- Steps a toy motor's speed down. Three identical ones work in a row, so 300,000 a year are needed.
- Datum: the gear's own axis and its top face (z = 0, down negative).
- Each turns on a fixed steel pin 2 mm across, between bosses 7.2 apart.
- Reduction 3 to 1 at each step, module 0.6, pressure angle 20°.
- Input: a 12-tooth pinion, axis 14.45 away.
- Output, first two gears: the wheel of the next one, 14.45 away and 3 mm lower.
- Output, last gear: a 51-tooth wheel, 18.95 away, from z = -6.7 to -3.7. It rises 0.7 when a clutch slips and must not touch anything.
- Highest tooth load: 7.8 N, at that last wheel.
- Up to 1,430 turns a minute on the fastest; greased for life.

Three to one from a 12-tooth pinion means a 36-tooth wheel. Wheel and pinion are moulded together in acetal, which runs on a bare steel pin.

A standard 12-tooth pinion would be undercut and weak at the root. Shifted outward by 0.3 module, the limit falls to 17 x 0.7 = 11.9 teeth, so 12 is just free of it. The wheel is shifted inward by the same amount. The roots are round.

The wheel is 2.5 mm thick, which leaves 0.5 mm to the next wheel, 3 mm lower. The pinion's length follows from the last gear: it has to cover the big wheel down to z = -6.7, so it runs 4.4 mm, to -6.9. The wheel's underside at -2.5 stays 0.5 mm clear when that big wheel rises to -3.0.

The overall 6.9 mm leaves 0.3 mm of end play between the bosses. The bore is 2.1 mm, and about 1.9 mm of plastic remains between it and the tooth roots.

The model, in FreeCAD:

```python
"""Cluster gear. From the wheel's top."""

from math import acos, cos, degrees, pi, radians, sin, tan
import FreeCAD as App
import Part
from FreeCAD import Vector

GEAR_BORE = 2.1
MODULE = 0.6
SHIFT = 0.3
BACKLASH = 0.12
PRESSURE = 20
PINION_Z = 12
WHEEL_Z = 36
WHEEL_T = 2.5
PINION_L = 4.4


def polar(r, angle):
    return Vector(r * cos(radians(angle)), r * sin(radians(angle)), 0)


def rod(d, z0, z1):
    return Part.makeCylinder(d / 2, abs(z1 - z0), Vector(0, 0, min(z0, z1)))


def lead_in(shape, d, z, inward, size=0.3):
    """Chamfers the mouth of a hole that runs from z toward inward (1 or -1)."""
    return shape.cut(Part.makeCone(d / 2 + size, d / 2 - size, 2 * size, Vector(0, 0, z), Vector(0, 0, inward)))


def teeth(count):
    """Involute outline with round roots and a tooth on +x; pinions are shifted out, wheels in."""
    shift, angle = SHIFT if count == PINION_Z else -SHIFT, radians(PRESSURE)
    pitch = MODULE * count / 2
    base = pitch * cos(angle)
    root, foot, tip = [pitch + MODULE * (shift + height) for height in (-1.35, -1.1, 1)]
    thick = MODULE * (pi / 2 + 2 * shift * tan(angle)) - BACKLASH / 2

    def half(r):
        roll = acos(min(base / r, 1))
        return degrees(thick / 2 / pitch + tan(angle) - angle - tan(roll) + roll)

    start = foot if base - foot < 0.1 else base

    def flank(at, way):
        """One side of a tooth, from foot to tip."""
        curve = Part.Arc(*[polar(r, at + way * half(r)) for r in (start, (start + tip) / 2, tip)])
        if start > foot:
            return [Part.LineSegment(polar(foot, at + way * half(foot)), polar(base, at + way * half(base))), curve]
        return [curve]

    outline = []
    for k in range(count):
        at, pace = 360 * k / count, 360 / count
        outline += flank(at, -1)
        outline += [Part.LineSegment(polar(tip, at - half(tip)), polar(tip, at + half(tip)))]
        outline += flank(at, 1)[::-1]
        outline += [Part.Arc(polar(foot, at + half(foot)), polar(root, at + pace / 2), polar(foot, at + pace - half(foot)))]
    return Part.Face(Part.Wire([curve.toShape() for curve in outline]))


wheel = teeth(WHEEL_Z).extrude(Vector(0, 0, -WHEEL_T))
pinion = teeth(PINION_Z).extrude(Vector(0, 0, -WHEEL_T - PINION_L))
gear = wheel.fuse(pinion).removeSplitter()
gear = gear.cut(rod(GEAR_BORE, -WHEEL_T - PINION_L, 0))
gear = lead_in(gear, GEAR_BORE, -WHEEL_T - PINION_L, 1)

result = gear
Part.show(result)
```
